A small sealed servo needs a lower closure that also supports its motor and circuit board. Yearly need: 100,000.

Datum: centre of the outside bottom, z up; sizes in mm.

- Joint z 5.4, outline 23 × 12.2. The upper part's opening starts 1.05 inside the edge and goes round a post of radius 1.25 at each screw.
- Gasket: cord 0.48 × 0.9, with a Ø2 eye round each screw.
- Motor: axis (5.9, 0), Ø10, flats 8 apart facing x, rear z 1.3. Its Ø3 rear boss projects 0.3. Take up length scatter.
- Board: underside z 6.8, 0.8 thick, edges y ±4.8; locating notches of radius 0.6 at (−1, ±4.8).
- Lead boot: neck 2.6 × 5.2 at (−7.7, 0), for a 0.9 thickness; it must be gripped.
- Screws: Ø1.2 at (±10, ±4.6), head Ø2.2 with underside z 0.25; rings 1.1 × 0.3 beneath.
- Keep out water jets.

Everything stands on this cover during assembly, so its supports all point up and release in one pull. It is injection moulded in PA6-GF30 with 0.5° draft and a 0.9 mm floor.

Three small pips stand on a ring under the motor. They crush as the case closes, more under a long can, so it seats against the part above. The ring leaves its middle open for the rear boss. The pips are moulded 0.35 mm tall, to z 1.45, so a nominal can crushes them by 0.15 mm: at 0.2 mm, ending at z 1.3, they would only touch it and leave a short one loose. They take up 0.1 mm either way; beyond that a long can's boss meets the floor.

Four pillars carry the board at 6.8 mm, and two tapered pegs enter its notches. The pillars have the 0.5° draft too, which adds 0.05 mm a side at the floor: straight over their 5.9 mm, they would drag as the part leaves the mould. The boot's hole is 0.25 mm smaller than the neck each way, so the soft neck seals by squeeze.

The joint has a 0.4 mm land and a groove 0.65 mm deep, squeezing the gasket by 28%. A lip pilots the next part, but is left out beside the motor, where the can itself backs the gasket. Each screw ring lies in a 0.24 mm deep gland, a 20% squeeze.

The part in CadQuery (millimetres):

```python
"""Bottom cover."""

from math import radians, tan
import cadquery as cq

LENGTH, WIDTH, CORNER_R = 23, 12.2, 0.4
LOWER_JOINT = 5.4
EDGE_R = 0.3
DRAFT = 0.5
MARK = 0.6
MARK_DEPTH = 0.05
BOTTOM_MARK_Z = 1.5
OUTPUT_X = -5.7
LAND, GROOVE_W, GROOVE_DEPTH = 0.4, 0.7, 0.65
LOWER_LIP_T = 0.7
LIP_H = 0.4
LIP_PLAY = 0.05
WALL, FLOOR_T = LAND + GROOVE_W - LIP_PLAY, 0.9
POST_R, INSIDE_R = 1.25, 0.25  # corner posts, and the rounds where wall meets floor
HEAD_D = 2.2
HEAD_SINK = 0.25
SCREW_INSET = 1.5
SCREWS = [(i * (LENGTH / 2 - SCREW_INSET), j * (WIDTH / 2 - SCREW_INSET)) for i in (-1, 1) for j in (-1, 1)]
CLEARANCE_D = 1.3
SCREW_GLAND_D = 1.9
SCREW_GLAND_H = 0.24
MOTOR_X, MOTOR_D, MOTOR_FLATS, MOTOR_L = 5.9, 10, 8, 12
MOTOR_BOSS_D = 3
DECK_UNDER = 13.3
MOTOR_REAR = DECK_UNDER - MOTOR_L
RIB_T = 0.8
POCKET_PLAY, CRUSH_H, PIP_H = 0.12, 0.2, 0.35  # for the glue round the motor; of the pips under it, as crushed by a nominal can and as moulded
PEG_X = -1
PEG_D = 0.7
POT_FLATS = 8
BOARD_Z = 6.8
BOARD_T = 0.8
BOOT_X = -7.7
BOOT_NECK = (2.6, 5.2, 0.9)
NECK_GRIP = 0.25


def level(z, x=0):
    return cq.Workplane("XY", origin=(x, 0, z))


def flatted(d, flats):
    """A circle with two flats, which face x."""
    return cq.Sketch().circle(d / 2).rect(flats, d + 1, mode="i")


def case_outline(inset=0, corner_r=CORNER_R):
    return cq.Sketch().rect(LENGTH - 2 * inset, WIDTH - 2 * inset).vertices().fillet(corner_r).reset()


def inner_outline(inset=0, corner_r=CORNER_R):
    """Along the inside of the walls and round the four corner posts, and inset from there."""
    # each post's circle starts on its outer side, clear of the outline
    posts = [cq.Location((x, y, 0), (0, 0, 1), 0 if x > 0 else 180) for x, y in SCREWS]
    return (
        cq.Sketch()
        .rect(LENGTH - 2 * (WALL + inset), WIDTH - 2 * (WALL + inset))
        .push(posts)
        .circle(POST_R + inset, mode="s")
        .reset()
        .vertices()
        .fillet(corner_r)
        .reset()
    )


def rounded(size, less=0):
    return cq.Sketch().rect(size[0] - less, size[1] - less).vertices().fillet(size[2] - less / 2).reset()


def edges_at(part, z):
    return part.edges().filter(lambda e: abs(e.Center().z - z) < 0.001)


PEG_Y = WIDTH / 2 - WALL - LIP_PLAY - PEG_D / 2

lip_top, groove_floor = LOWER_JOINT + LIP_H, LOWER_JOINT - GROOVE_DEPTH

cover = level(LOWER_JOINT).placeSketch(case_outline()).extrude(-LOWER_JOINT, taper=DRAFT)
cover = edges_at(cover, 0).fillet(EDGE_R)
mark_x = (LOWER_JOINT - BOTTOM_MARK_Z) * tan(radians(DRAFT)) - MARK_DEPTH - LENGTH / 2
mark = (
    cq.Workplane("YZ", origin=(mark_x, 0, BOTTOM_MARK_Z))
    .rect(MARK + 4 * MARK_DEPTH, MARK + 4 * MARK_DEPTH)
    .extrude(2 * MARK_DEPTH, taper=45)
)
cover = cover.cut(mark)

# lip, groove and room; beside the motor the lip is left out and the can backs the gasket, and behind it the lip ends at the joint's face
cover = cover.union(level(LOWER_JOINT).placeSketch(inner_outline(LIP_PLAY)).extrude(LIP_H))
cover = edges_at(cover, lip_top).chamfer(0.15)
groove = (
    level(LOWER_JOINT)
    .placeSketch(case_outline(LAND, SCREW_INSET - LAND))
    .extrude(-GROOVE_DEPTH)
    .cut(level(LOWER_JOINT).placeSketch(inner_outline(LIP_PLAY)).extrude(-GROOVE_DEPTH))
)
cover = cover.cut(groove)

room_inset = LIP_PLAY + LOWER_LIP_T
room_draft = (lip_top - FLOOR_T) * tan(radians(DRAFT))
room = (
    level(lip_top)
    .placeSketch(
        inner_outline(room_inset),
        inner_outline(room_inset + room_draft, CORNER_R - room_draft).moved(cq.Location((0, 0, FLOOR_T - lip_top))),
    )
    .loft()
)
cover = cover.cut(room)
cover = edges_at(cover, FLOOR_T).fillet(INSIDE_R)

motor_pocket = (
    level(lip_top, MOTOR_X)
    .placeSketch(flatted(MOTOR_D + 2 * POCKET_PLAY, MOTOR_FLATS + 2 * POCKET_PLAY))
    .extrude(FLOOR_T - lip_top, taper=DRAFT)
)
cover = cover.cut(motor_pocket)

beside_motor = (
    level(groove_floor, MOTOR_X + MOTOR_D / 4)
    .rarray(1, (WIDTH + MOTOR_D / 2) / 2, 1, 2)
    .rect(MOTOR_D, (WIDTH - MOTOR_D / 2) / 2)
    .extrude(lip_top - groove_floor)
    .intersect(
        level(groove_floor).placeSketch(case_outline(LAND, SCREW_INSET - LAND)).extrude(lip_top - groove_floor)
    )
)
cover = cover.cut(beside_motor)
cover = cover.cut(level(LOWER_JOINT, MOTOR_X).box(MOTOR_D, MOTOR_D, LIP_H, centered=(False, True, False)))

# three pips on a ring press the motor against the part above
ring = (
    level(FLOOR_T, MOTOR_X)
    .circle(MOTOR_BOSS_D)
    .circle(MOTOR_BOSS_D - RIB_T)
    .extrude(MOTOR_REAR - CRUSH_H - FLOOR_T)
)
pip = cq.Solid.makeCone(RIB_T / 2 - 0.05, RIB_T / 2 - 0.05 - 0.75 * PIP_H, PIP_H)
pips = (
    level(MOTOR_REAR - CRUSH_H, MOTOR_X)
    .polarArray(MOTOR_BOSS_D - RIB_T / 2, 0, 360, 3)
    .eachpoint(lambda loc: pip.moved(loc), True)
)
cover = cover.union(ring).union(pips)

# four pillars carry the board, and two pegs enter its notches
pillar_in, pillar_out = POT_FLATS / 2 + POCKET_PLAY, WIDTH / 2 - WALL - LIP_PLAY - 0.02
pillar_h = BOARD_Z - FLOOR_T
pillar_draft = 2 * pillar_h * tan(radians(DRAFT))
for x, length in ((OUTPUT_X, RIB_T), (PEG_X, 2 * RIB_T)):
    pillars = (
        level(FLOOR_T, x)
        .rarray(1, pillar_in + pillar_out, 1, 2)
        .rect(length + pillar_draft, pillar_out - pillar_in + pillar_draft)
        .extrude(pillar_h, taper=DRAFT)
    )
    cover = cover.union(pillars)
peg = cq.Solid.makeCone(PEG_D / 2 - 0.03, PEG_D / 2 - 0.1, BOARD_T)
pegs = (
    level(BOARD_Z)
    .pushPoints([(PEG_X, -PEG_Y), (PEG_X, PEG_Y)])
    .eachpoint(lambda loc: peg.moved(loc), True)
)
cover = cover.union(pegs)

cover = cover.cut(level(0, BOOT_X).placeSketch(rounded(BOOT_NECK, NECK_GRIP)).extrude(FLOOR_T))
for r, h in (
    (HEAD_D / 2 + 0.05, HEAD_SINK),
    (SCREW_GLAND_D / 2, HEAD_SINK + SCREW_GLAND_H),
    (CLEARANCE_D / 2, lip_top),
):
    cover = cover.cut(level(0).pushPoints(SCREWS).circle(r).extrude(h))

result = cover
```
